If the pilot forgets to lock an arm of the drone, something has to hold it anyway. It should engage by itself as the arm swings open, and let go with one finger.

Datum: the arm's axis at the hinge's meeting face, x outward, z up. The fold pin is vertical, at y = 27. On the fixed side, whose underside is at z = -21.5, a stud hangs at x = -5.5, y = 0. Its head is 5.5 mm across and 3 mm high. The arm's underside is flat at z = -21.1 and has M4 threads at x = 38 and 50, y = 0. Other parts hang below the hinge beyond y = -18 and y = 19.

The motor can twist the arm about the pin with 5.5 N·m, and the arm may then move 1 degree at most. Mist, dust and vibration are constant. Quantity: 400 a year.

A spring leaf needs no pivot that could clog. It is cut by laser from 0.8 mm hard 301 stainless strip, 12 mm wide at the screws and 22 mm at the lip, and screwed under the arm.

A 6 mm eye drops over the 5.5 mm stud. The play of 0.25 mm, at 27.5 mm from the pin, is 0.5 degrees. But the stud is a stock M3 cap screw, whose head may measure only 5.32 mm, and the leaf can sit 0.13 mm off in its 4.1 mm screw holes, as an M4 thread may measure only 3.84 mm. That makes 0.47 mm at worst, or 0.98 degrees. A 6.4 mm eye would make it 0.67 mm, or 1.4 degrees, and miss the limit by 0.4 degrees. Even 0.98 degrees is barely inside the limit, so the eye is centred on the stud before the leaf's screws are tightened, which takes out most of the 0.13 mm. The motor's torque puts 5,500 / 27.5 = 200 N on the stud, nearly along the leaf. That is 32 MPa of tension beside a screw hole. About 40 N of the force pushes across the leaf, 43.5 mm from that hole, and adds 94 MPa of bending in the leaf's own plane. At about 125 MPa in all the strip is far from yielding, and it is stiff both ways.

Ahead of the eye the leaf bends down by 40 degrees into an 8 mm lip. The lip rides over the stud as the arm opens, and a finger pulls it down to release. About 10 N at 54 mm from the screw head's edge gives 420 MPa, well within hard spring strip.

The end widens to one side, to y = 15, for the finger. Square corners could cut it, so the lip's two corners are rounded to 3 mm, and all the leaf's edges are deburred. The arm's seat is 0.4 mm higher than the fixed face, so the leaf rests there under preload and doesn't rattle.

The model, in CadQuery:

```python
"""Arm catch, drawn with z = 0 on the leaf's upper face, 21.1 below the arm's axis. A spring leaf under the moving half. As the arm opens, its lip rides over a stud in the fixed half and its eye snaps on. With the
lock screw loose or forgotten, it holds the arm within 1 degree against the motor's peak torque, 200 N at the stud. A finger pulls the
lip down with 10 N (420 MPa) to fold the arm"""

import math

import cadquery as cq

CLOSE = {3: 3.1, 4: 4.1}  # holes in which a screw or a dowel sets a piece's place
CATCH_T = 0.8
CATCH_W = 12
CATCH_END = 57
CATCH_SCREWS = (38, 50)
CATCH_STUD_X, CATCH_EYE, CATCH_FLARE, CATCH_TAB = -5.5, 6, 9, 15  # the eye is centred on the stud before the screws are tightened
CATCH_BEND_X, CATCH_R, CATCH_RAMP, CATCH_LIP = -11.5, 4, 40, 8

CATCH_EDGE = CATCH_EYE / 2 + 4


def bend(radius, angle, along=0):
    """The (x, z) point at an angle round the bend, then along its tangent."""
    a = math.radians(angle)
    return (CATCH_BEND_X - radius * math.sin(a) - along * math.cos(a),
            -CATCH_T - CATCH_R + radius * math.cos(a) - along * math.sin(a))


leaf = (
    cq.Workplane("XY")
    .polyline([(CATCH_END, -CATCH_W / 2), (CATCH_END, CATCH_W / 2), (CATCH_FLARE, CATCH_W / 2), (CATCH_STUD_X - 2, CATCH_TAB), (CATCH_BEND_X, CATCH_TAB),
               (CATCH_BEND_X, -CATCH_EDGE), (CATCH_STUD_X, -CATCH_EDGE), (CATCH_FLARE, -CATCH_W / 2)])
    .close()
    .extrude(-CATCH_T)
    .faces(">X").edges("|Z").fillet(3)
    .faces(">Z").workplane(origin=(0, 0, 0))
    .pushPoints([(x, 0) for x in CATCH_SCREWS]).hole(CLOSE[4])
    .pushPoints([(CATCH_STUD_X, 0)]).hole(CATCH_EYE)
)

outer = CATCH_R + CATCH_T
lip = (
    cq.Workplane("XZ", origin=(0, CATCH_TAB, 0))
    .moveTo(*bend(outer, 0))
    .threePointArc(bend(outer, CATCH_RAMP / 2), bend(outer, CATCH_RAMP))
    .lineTo(*bend(outer, CATCH_RAMP, CATCH_LIP))
    .lineTo(*bend(CATCH_R, CATCH_RAMP, CATCH_LIP))
    .lineTo(*bend(CATCH_R, CATCH_RAMP))
    .threePointArc(bend(CATCH_R, CATCH_RAMP / 2), bend(CATCH_R, 0))
    .close()
    .extrude(CATCH_TAB + CATCH_EDGE)
    .faces("<X").edges("not |Y").fillet(3)  # the lip's corners, where a finger pulls; deburr all edges
)

result = leaf.union(lip)
```
